- Hollow shaft at the root of a robot's forearm: it locates the roll bearing and ring gear and carries the seals of their grease room.
- Datum: floor of the forearm's seat, 110 mm across and 3 deep. Distances run backward from it.
- Lip seal on 110 mm, from 5 to 13.
- Bearing from 13 to 29: bore 78, inner ring 109 mm outside. Ring gear behind it, to 55, also 78 bore.
- Eight M5 screws on an 89 mm circle clamp gear, bearing and this part to the forearm.
- Lip seal on 75 mm, from 77 to 83, pushed on from the rear.
- A 53 mm tube runs through the middle, with an 8 mm wire bundle beside it.
- 75 N·m peak torque and 350 N·m tilting moment pass from bearing to forearm.
- ±150°, up to 470°/s. 4,000 a year.

The tube and wires fix the bore: 53 + 2×8 = 69 mm, so it is 70. At the rear seal this leaves a wall of 2.5 mm. That is enough, because the torque goes through the clamped flange and not along the sleeve. Each M5 takes only 75/(8×0.0445) = 210 N of it.

The shaft is turned from C45 tube, 95 mm long. Its journal is 77.96 mm, a sliding fit for bearing and gear. A step of 106 mm meets the bearing, so it presses on the inner ring and stays off the outer one. Ahead of the step the flange grows to 110 mm. It centres in the forearm and serves as the front seal's land as well.

Both lands are ground where the lips run. The rear end has a slim cone, 3.6 mm off the diameter over 3.2 mm, so that it enters its seal without turning the lip.

The part in CadQuery (millimetres):

```python
"""Roll shaft. z = 0 is its rear end and Z points forward: the floor of the forearm's seat lies at z = 95."""

import cadquery as cq

CLEAR = {5: 5.5}
PLAY = 0.04  # off a spigot's diameter

ROLL_BEARING = (78, 140, 16)
ROLL_SEAL = (110, 130, 8)
SLEEVE_SEAL = (75, 90, 6)
SLEEVE_BORE = 70
ROOT_BOLTS = (8, 89, 22.5)  # count, pitch circle diameter, first angle

SEAL_CONE = (3.6, 3.2)  # leads a lip onto its shaft at just under 30 degrees: off the diameter, and length
EDGE = 0.3  # lead-in on each edge that stands out

sleeve = SLEEVE_SEAL[0]
journal = ROLL_BEARING[0] - PLAY
flange = ROLL_SEAL[0] - PLAY

# (diameter, z) corners
outside = [
    (sleeve - SEAL_CONE[0], 0),
    (sleeve, SEAL_CONE[1]),
    (sleeve, 38),
    (journal - 2 * EDGE, 38),
    (journal, 38 + EDGE),
    (journal, 82),
    (106, 82),
    (106, 83),
    (flange - 2 * EDGE, 83),
    (flange, 83 + EDGE),
    (flange, 95 - EDGE),
    (flange - 2 * EDGE, 95),
]
inside = [
    (SLEEVE_BORE + 2 * EDGE, 0),
    (SLEEVE_BORE, EDGE),
    (SLEEVE_BORE, 95 - EDGE),
    (SLEEVE_BORE + 2 * EDGE, 95),
]

part = (
    cq.Workplane("XZ")
    .polyline([(d / 2, z) for d, z in outside + inside[::-1]])
    .close()
    .revolve(360, (0, 0, 0), (0, 1, 0))
)

count, pcd, start = ROOT_BOLTS
drills = (
    cq.Workplane("XY", origin=(0, 0, 95 - 13))
    .polarArray(pcd / 2, start, 360, count)
    .circle(CLEAR[5] / 2)
    .extrude(13 + 0.5)
)

result = part.cut(drills)
```
